This frame links the waist and shoulder of a 40 kg, 2.55 m robot arm, 1,000 a year, keeping gear oil in and spray out. From the waist axis and the foot's underside (x rearward, z up), the waist gearbox meets it at z 166 (spigot 284, twelve M12 on 318); above are a 268 mm gear at z 277, its 80×100×10 bearing and 70×90×10 seal, and its upright motor at x 165, z 335 (pilot 80, four M8 on 130). The shoulder axis crosses at x −175, z 495, with a gearbox passing 8,200 N m at y 60 (spigot 252, 24 M12 on 276) and a motor at y −55 (pilot 100, four M10 on 165); arm buffers sit at x 46, y 88, z 330 and x −232, y 60, z 280, the second struck sideways, and a 38 mm stop pin swings on a 16 mm pivot at x −200, z 260. The cutting head's water line stands on the frame too: a riser bracket on four M8 at x 84 and 99, y −125 and −83, z 330, and a post for the water tube's coil on two M6 about x −43, y 184, z 287. Four M6 round the shoulder motor hold its splash cover, and an M16 at x 212, y −64, z 254 holds the air coupling.

Two oil rooms, two gearboxes and two motors must keep their places in one stiff body. A weldment would need many oil-tight seams, so I cast it in ductile iron with sand cores and mill the faces.

- The waist room is a drum 352 mm across. Its core is set 4 mm rearward, which leaves 18 mm of wall in front, under the shoulder, and 10 mm behind.
- A 342 mm disc backs the shoulder gearbox. At 8,200 N m each of its 24 screws sees 8,200 / 0.138 / 24 = 2.5 kN sideways, which clamping friction can carry.
- The gear's bearing and seal sit one above the other in a boss in the drum's roof, bored from below in line with the gearbox spigot.
- A cast shoulder 24 mm high stands behind the front buffer. It takes the sideways blow, so the buffer's screw only holds it in place.
- Raised pads keep milling to small areas.

CAD program (CadQuery, mm):

```python
"""Frame."""

import math
import cadquery as cq


class Holes:
    turn = 0

    def __init__(self, way, level, spots, d, depth, kind="drill", through=False):
        self.way, self.level, self.spots = way, level, spots
        self.d, self.depth, self.kind, self.through = d, depth, kind, through


class Bore:
    turn = 0

    def __init__(self, way, level, spots, d, depth, over=0, fit=False):
        self.way, self.level, self.spots = way, level, spots
        self.d, self.depth, self.over, self.fit = d, depth, over, fit


class Pocket:
    def __init__(self, way, level, spots, size, depth, over=0, turn=0):
        self.way, self.level, self.spots = way, level, spots
        self.size, self.depth, self.over, self.turn = size, depth, over, turn


def ring(diameter, count, start=0, centre=(0, 0)):
    """Spots evenly spaced on a circle."""
    return [polar(diameter / 2, start + 360 * k / count, centre) for k in range(count)]


def polar(radius, angle, centre=(0, 0)):
    return (centre[0] + radius * math.cos(math.radians(angle)), centre[1] + radius * math.sin(math.radians(angle)))


def on_leg(coil, angle, along, out=0, centre=(0, 0)):
    """A point (x, z) beside a coil that is wound about y: along its tangent at that angle, and out from there."""
    return polar(along, angle + 90, polar(coil["radius"] + out, angle, centre))


def leg_screws(coil, angle, along, centre=(0, 0)):
    """The spots of the two screws that clamp such a leg."""
    return [on_leg(coil, angle, along, out, centre) for out in COIL_CLAMP]


def box(a0, a1, b0, b1, radius):
    """Corners of a rounded rectangle."""
    return [(a0, b0, radius), (a1, b0, radius), (a1, b1, radius), (a0, b1, radius)]


def inset(corners, by):
    """The same anticlockwise corners, moved inward."""
    moved = []
    for before, here, after in zip(corners[-1:] + corners[:-1], corners, corners[1:] + corners[:1]):
        a, b = (cq.Vector(p[1] - q[1], q[0] - p[0]).normalized() for p, q in ((before, here), (here, after)))
        shift = (a + b) * (by / (1 + a.dot(b)))
        moved.append((here[0] + shift.x, here[1] + shift.y, here[2] and max(here[2] - by, 4)))
    return moved


def centres(a, b):
    """Centre distance of two gears."""
    return a["module"] * (a["count"] + b["count"]) / 2


SHOULDER_OUT = 175
SHOULDER_UP = 495
CENTRE = (0, 0)
ON_2 = (-SHOULDER_OUT, SHOULDER_UP)
STOCK = 4
DRAFT = 1.5
LEAD_IN = 0.5
LIGHT_FIT = 0.01
RIDGE, LEAST_DRAFT = 5.5, 1.1  # stock at the parting of a drafted face, and the draft of tall ones
PITCH = {6: 1, 8: 1.25, 10: 1.5, 12: 1.75, 16: 2}
MIDDLE_MOTOR = dict(pilot=80, circle=130)
LARGE_MOTOR = dict(pilot=100, circle=165)
REDUCER_1 = dict(spigot=284, face=30, outer=318, count=12)
REDUCER_2 = dict(spigot=252, outer=276, count=24)
BEARING_61816 = (80, 100, 10)
SEAL_1 = (70, 90, 10)
CLAMP_AXIS = 18
COIL_CLAMP = (-13, 13)
LEG_TAIL = 58
LONG_POST = 88
COIL_2, COIL_2_START, COIL_2_ANGLE = dict(radius=150, first=253), 290, -110  # the water tube's coil round the shoulder axis; a post on the frame holds its first leg
BASE_TOP = 136
DRUM_D, DRUM_LOW, DRUM_TOP, DRUM_ROOF, PAD_TOP, CHIN_LOW = 352, BASE_TOP + REDUCER_1["face"], 322, 303, 330, 232
DISC_D, DISC_NEAR, DISC_FAR, MOTOR_2_FACE, MOTOR_1_FACE = 342, -48, 60, -55, 335
CENTRE_WHEEL = dict(module=2, count=132)
PINION_1 = dict(module=2, count=33)
MOTOR_1_AT = (centres(CENTRE_WHEEL, PINION_1), 0)
ROOF_BOSS = 331
CHIN = [(-322, 420, 10), (-286, 296, 90), (-226, CHIN_LOW - STOCK, 12), (-120, CHIN_LOW - STOCK, 10), (-50, 300, 10), (-50, 420, 10)]
CHIN_ROOM = [(-288, 352, 6), (-268, 290, 16), (-140, 290, 0), (-140, 318, 10), (-215, 323, 60)]
DISC_ROOM = [(0, -92, 0), (44, -92, 0), (46, -59, 0), (46, -25, 0), (94, -25, 6), (104, -38, 8), (161, -38, 14), (161, 44, 3), (152, 44, 3),
             (149, 28, 3), (122, 28, 0), (122, DISC_FAR + STOCK, 0), (119, 100, 0), (0, 100, 0)]
MOTOR_1_BOSS = box(100, 234, 226, MOTOR_1_FACE + STOCK + 2, 16)
MOTOR_1_SCREWS = Holes("+Z", MOTOR_1_FACE, ring(MIDDLE_MOTOR["circle"], 4, 45, MOTOR_1_AT), 8, 17, "tap")
MOTOR_2_SCREWS = Holes("-Y", MOTOR_2_FACE, ring(LARGE_MOTOR["circle"], 4, 45, ON_2), 10, 19, "tap")
SHOULDER_COVER_SPOTS = [(x, z) for x in (-46, 46) for z in (-97, 97)]
SHOULDER_COVER_SCREWS = Holes("-Y", MOTOR_2_FACE, [(ON_2[0] + x, ON_2[1] + z) for x, z in SHOULDER_COVER_SPOTS], 6, 14, "tap")
CASE_1_SCREWS = Holes("-Z", DRUM_LOW, ring(REDUCER_1["outer"], REDUCER_1["count"]), 12, 21, "tap")
CASE_2_SCREWS = Holes("+Y", DISC_FAR, ring(REDUCER_2["outer"], REDUCER_2["count"], 0, ON_2), 12, 21, "tap")
BRACKET_SCREWS = Holes("+Z", PAD_TOP, [(x, y) for x in (84, 99) for y in (-125, -83)], 8, 15, "tap")
STOP_POST_HOLE = Holes("+Z", PAD_TOP, [(46, 88)], 10, 17.5, "tap")
STOP_PIVOT = (16, 80)
STOP_PIVOT_AT = (-200, 0, 260)
STOP_PIN_POCKET = Pocket("-Z", CHIN_LOW, [STOP_PIVOT_AT[:2]], (40, 55.6, 10), 48)
STOP_PIVOT_HOLE = Holes("-X", -262, [STOP_PIVOT_AT[1:]], STOP_PIVOT[0], 100, "ream")
DRUM_PLUGS, DRUM_BOSSES = Holes("-Y", -179, [(14, 256), (8, 220)], 20, 27, "tap", True), (34, box(-18, 18, -16.5, 16.5, 4))
FILLING_PLUG = Holes("-Y", -64, [(176, 316)], 10, 28, "tap", True)
LEVEL_PLUG = Holes("+Y", 178, [(12, 292)], 20, 24, "tap", True)  # the oil stands 6 up the centre gear's teeth
DISC_PLUGS = Holes("-Y", DISC_NEAR + 1, [polar(128, -88, ON_2), polar(128, 80, ON_2)], 14, 18, "tap", True)
AIR_PORT = Holes("-Y", -64, [(212, 254)], 16, 19, "tap")
RELIEF_PORT = Holes("+Z", PAD_TOP, [(84, -38)], 10, PAD_TOP - DRUM_ROOF, "tap", True)
CHIN_DAMPER = Holes("+Y", DISC_FAR, [(-232, 280)], 8, 17, "tap")
CHIN_DAMPER_SEAT = Pocket("+Y", DISC_FAR, [polar(13, 150, CHIN_DAMPER.spots[0])], (104, 66, 10), 0, over=24, turn=60)
CHIN_SHOULDER = [(-234, 246, 4), (-208, 234, 4), (-140, 234, 4), (-140, 285, 4), (-202, 302, 4)]  # it backs the damper
FRAME_POST = Holes("+Y", COIL_2_START - CLAMP_AXIS - LONG_POST, leg_screws(COIL_2, COIL_2_ANGLE, COIL_2["first"] - LEG_TAIL, ON_2), 6, 18, "tap")
FRAME_POST_AT = on_leg(COIL_2, COIL_2_ANGLE, COIL_2["first"] - LEG_TAIL, 0, ON_2)
ROOF_CUTS = [Bore("-Z", DRUM_ROOF, [CENTRE], 80, ROOF_BOSS - DRUM_ROOF + 1),
             Bore("-Z", DRUM_ROOF, [CENTRE], BEARING_61816[1] - LIGHT_FIT, BEARING_61816[2] + 1, fit=True),
             Bore("-Z", DRUM_ROOF + BEARING_61816[2] + 1, [CENTRE], SEAL_1[1], SEAL_1[2], fit=True)]
FRAME_CUTS = [
    Bore("-Z", DRUM_LOW, [CENTRE], 360, 0, over=RIDGE),
    Bore("-Z", DRUM_LOW, [CENTRE], REDUCER_1["spigot"], 44, fit=True),
    *ROOF_CUTS,
    Pocket("-Z", CHIN_LOW, STOP_PIN_POCKET.spots, (42, 116, 8), 0, over=STOCK + 1), STOP_PIN_POCKET,
    CASE_1_SCREWS, STOP_PIVOT_HOLE,
    Pocket("+Z", MOTOR_1_FACE, [MOTOR_1_AT], (150, 144, 10), 0, over=STOCK + 2),
    Bore("+Z", MOTOR_1_FACE, [MOTOR_1_AT], MIDDLE_MOTOR["pilot"], 33, fit=True),
    Pocket("+Z", PAD_TOP, [(80, -107)], (80, 78, 10), 0, over=RIDGE),
    Bore("+Z", PAD_TOP, STOP_POST_HOLE.spots, 64, 0, over=RIDGE),
    Bore("+Z", PAD_TOP, RELIEF_PORT.spots, 26, 0, over=RIDGE),
    MOTOR_1_SCREWS, BRACKET_SCREWS, STOP_POST_HOLE, RELIEF_PORT,
    Bore("+Y", DISC_FAR, [ON_2], 344, 0, over=STOCK),
    Bore("+Y", DISC_FAR, [ON_2], REDUCER_2["spigot"], 33, fit=True),
    Bore("+Y", FRAME_POST.level, [FRAME_POST_AT], 56, 0, over=STOCK),
    Bore("+Y", LEVEL_PLUG.level, LEVEL_PLUG.spots, 42, 0, over=STOCK),
    CHIN_DAMPER_SEAT, CASE_2_SCREWS, CHIN_DAMPER, FRAME_POST, LEVEL_PLUG,
    Bore("-Y", MOTOR_2_FACE, [ON_2], 256, 0, over=STOCK),
    Bore("-Y", MOTOR_2_FACE, [ON_2], LARGE_MOTOR["pilot"], 31, fit=True),
    Bore("-Y", DISC_PLUGS.level, DISC_PLUGS.spots, 34, 0, over=9),
    Bore("-Y", DRUM_PLUGS.level, DRUM_PLUGS.spots, 48, 0, over=STOCK),
    Bore("-Y", AIR_PORT.level, AIR_PORT.spots, 44, 0, over=STOCK),
    Bore("-Y", FILLING_PLUG.level, FILLING_PLUG.spots, 22, 0, over=STOCK),
    MOTOR_2_SCREWS, SHOULDER_COVER_SCREWS, DISC_PLUGS, DRUM_PLUGS, AIR_PORT, FILLING_PLUG,
]
OCTAGON = [(-50, -107, 14), (50, -107, 14), (92, -57, 14), (92, 57, 14), (50, 107, 14), (-50, 107, 14), (-92, 57, 14), (-92, -57, 14)]


def seat(way, level, spot=CENTRE, turn=0):
    """The place on a face: z points out along way, and x is turned from the first of the other two axes toward the second."""
    along = "XYZ".index(way[1])
    first, second = (cq.Vector(*(float(k == n) for k in range(3))) for n in range(3) if n != along)
    normal = cq.Vector(*(float(k == along) for k in range(3)))
    x, y = polar(1, turn)
    origin = normal * level + first * spot[0] + second * spot[1]
    return cq.Location(cq.Plane(origin, first * x + second * y, normal * (1 if way[0] == "+" else -1)))


def seats(feature):
    """The places of a feature's cuts."""
    return [seat(feature.way, feature.level, spot, feature.turn) for spot in feature.spots]


def placed(block, place):
    return cq.Workplane(obj=block.val().moved(place))


def rounded(corners):
    """For each corner (x, y, radius): the start, middle and end of its arc."""
    arcs = []
    for before, here, after in zip(corners[-1:] + corners[:-1], corners, corners[1:] + corners[:1]):
        tip = cq.Vector(*here[:2])
        a, b = ((cq.Vector(*other[:2]) - tip).normalized() for other in (before, after))
        half = math.acos(a.dot(b)) / 2 if here[2] else 1
        leg = here[2] / math.tan(half)
        middle = tip + (a + b).normalized() * (here[2] / math.sin(half) - here[2]) if here[2] else tip
        arcs.append([(p.x, p.y) for p in (tip + a * leg, middle, tip + b * leg)])
    return arcs


def outline(corners, plane="XY"):
    """The wire through rounded corners; a number gives a circle of that diameter."""
    if not isinstance(corners, list):
        return cq.Workplane(plane).circle(corners / 2)
    arcs = rounded(corners)
    wire = cq.Workplane(plane).moveTo(*arcs[0][0])
    for corner, arc, following in zip(corners, arcs, arcs[1:] + arcs[:1]):
        if corner[2]:
            wire = wire.threePointArc(arc[1], arc[2])
        wire = wire.lineTo(*following[0])
    return wire.close()


def tapered(corners, height, edge=0, draft=DRAFT):
    """A drafted block that stands on z = 0, with its top edge rounded."""
    block = outline(corners).extrude(height, taper=draft)
    if edge:
        block = block.faces(">Z").edges().fillet(edge)
    return block


def parted(corners, near, far, edge=0, parting=0, at=CENTRE, draft=DRAFT):
    """An outline in x and z, drafted both ways along y from the parting."""
    block = cq.Workplane()
    if near < parting:
        block = block.union(tapered(corners, parting - near, edge, draft))
    if far > parting:
        block = block.union(tapered(corners, far - parting, edge, draft).mirror("XY"))
    return placed(block, seat("-Y", parting, at))


def revolved(corners):
    """Corners (radius, z, rounding) turned about z."""
    return outline(corners, "XZ").revolve(360, (0, 0, 0), (0, 1, 0))


def prism(corners, low, high):
    return outline(corners).extrude(high - low).translate((0, 0, low))


def cutter(cut):
    """What one machined feature takes away, below and above its face at z = 0."""
    if isinstance(cut, Holes):
        r = cut.d / 2
        if cut.kind == "tap" and not cut.through:
            deep = cut.depth + 3 * PITCH[cut.d]
            core = r - PITCH[cut.d] / 2
            return revolved([(0, -deep, 0), (core, -deep, 0), (core, -cut.depth, 0), (r, -cut.depth, 0), (r, 0, 0), (0, 0, 0)])
        return prism(cut.d, -cut.depth - (1 if cut.through else 0), 0)
    if isinstance(cut, Bore):
        r = cut.d / 2
        if cut.fit:
            return revolved([(0, -cut.depth, 0), (r, -cut.depth, 0), (r, -LEAD_IN, 0), (r + LEAD_IN, 0, 0), (0, 0, 0)])
        return prism(cut.d, -cut.depth, cut.over + 0.5)
    w, h = cut.size[0] / 2, cut.size[1] / 2
    return prism(box(-w, w, -h, h, cut.size[2]), -cut.depth, cut.over + 0.5)


def machine(body, cuts):
    """Takes the features out of the body."""
    for holes in (False, True):
        tools = [cutter(cut).val().moved(place) for cut in cuts if isinstance(cut, Holes) == holes for place in seats(cut)]
        body = body.cut(cq.Workplane().newObject(tools))
    return body


def blend(body, feature, radius=5):
    """Joins a feature to the body and rounds the inside corner that it makes."""
    joined = body.union(feature)
    old = body.edges().vals() + feature.edges().vals()
    corner = cq.Compound.makeCompound(joined.edges().vals()).cut(*old)
    return joined.newObject(corner.Edges()).fillet(radius).clean()


def frame_body():
    frame = revolved([(0, 150, 0), (DRUM_D / 2, 150, 0), (DRUM_D / 2, 306, 14), (DRUM_D / 2 - 22, 326, 0), (0, 326, 0)])
    frame = frame.intersect(parted(box(-200, 200, DRUM_LOW - RIDGE, DRUM_TOP, 0), -180, 180, draft=LEAST_DRAFT))
    frame = frame.union(placed(tapered(DISC_D, -DISC_NEAR, 22), seat("-Y", 0, ON_2)))
    frame = frame.union(parted(DISC_D, 0, DISC_FAR + STOCK, at=ON_2))
    frame = blend(frame, parted(inset(OCTAGON, -5), MOTOR_2_FACE - STOCK, 0, at=ON_2))
    frame = frame.union(parted(CHIN, DISC_NEAR + 6, 0, 8))
    frame = frame.union(parted(CHIN, 0, DISC_FAR + 2))
    frame = blend(frame, parted(MOTOR_1_BOSS, -66, 66, 6), 10)
    frame = blend(frame, parted([(220, 232, 0), (274, 232, 14), (282, 292, 24), (220, 306, 0)], -24, 24), 10)
    frame = frame.union(parted(box(50, 112, 300, PAD_TOP + RIDGE, 4), -138, 0))
    frame = frame.union(parted(box(8, 90, 310, PAD_TOP + RIDGE, 4), 0, 124))
    frame = frame.union(parted(box(-58, 58, 310, ROOF_BOSS, 6), -58, 58, 6))
    frame = blend(frame, parted(CHIN_SHOULDER, DISC_FAR, DISC_FAR + CHIN_DAMPER_SEAT.over, 2, DISC_FAR), 3)
    frame = frame.union(parted(50, 150, FRAME_POST.level + STOCK, parting=150, at=FRAME_POST_AT))
    frame = frame.union(parted(34, 164, LEVEL_PLUG.level + STOCK, parting=164, at=LEVEL_PLUG.spots[0]))
    for boss, spot in zip(DRUM_BOSSES, DRUM_PLUGS.spots):
        frame = frame.union(parted(boss, DRUM_PLUGS.level - STOCK, -165, parting=-165, at=spot))
    return frame


def frame_cores():
    drum = (
        revolved([(0, 120, 0), (138, 128, 0), (138, 230, 0), (38, 230, 0), (38, 355, 0), (0, 358, 0)])
        .union(revolved([(0, 204, 0), (162, 204, 10), (162, DRUM_ROOF, 12), (0, DRUM_ROOF, 0)]).translate((4, 0, 0)))  # the wall is thickest under the shoulder
        .union(revolved([(0, 244, 0), (46, 244, 10), (46, DRUM_ROOF + 2, 4), (36, DRUM_ROOF + 2, 0), (36, 368, 0), (0, 371, 0)])
               .translate((*MOTOR_1_AT, 0)))
        .union(parted(CHIN_ROOM, -30, 32, 4))
        .cut(placed(tapered(42, 10, 3, 10), seat("+X", -160, STOP_PIVOT_AT[1:])))
        .cut(placed(tapered(48, 13, 3, 10), seat("-Y", 164, FRAME_POST_AT)))
    )
    shoulder = placed(revolved(DISC_ROOM), seat("+Y", 0, ON_2))
    for spot in DISC_PLUGS.spots + SHOULDER_COVER_SCREWS.spots:
        shoulder = shoulder.cut(placed(tapered(32, 17, 3, 10), seat("+Y", DISC_NEAR, spot)))
    return [drum, shoulder]


body = frame_body()
for core in frame_cores():
    body = body.cut(core)

result = machine(body, FRAME_CUTS)
```
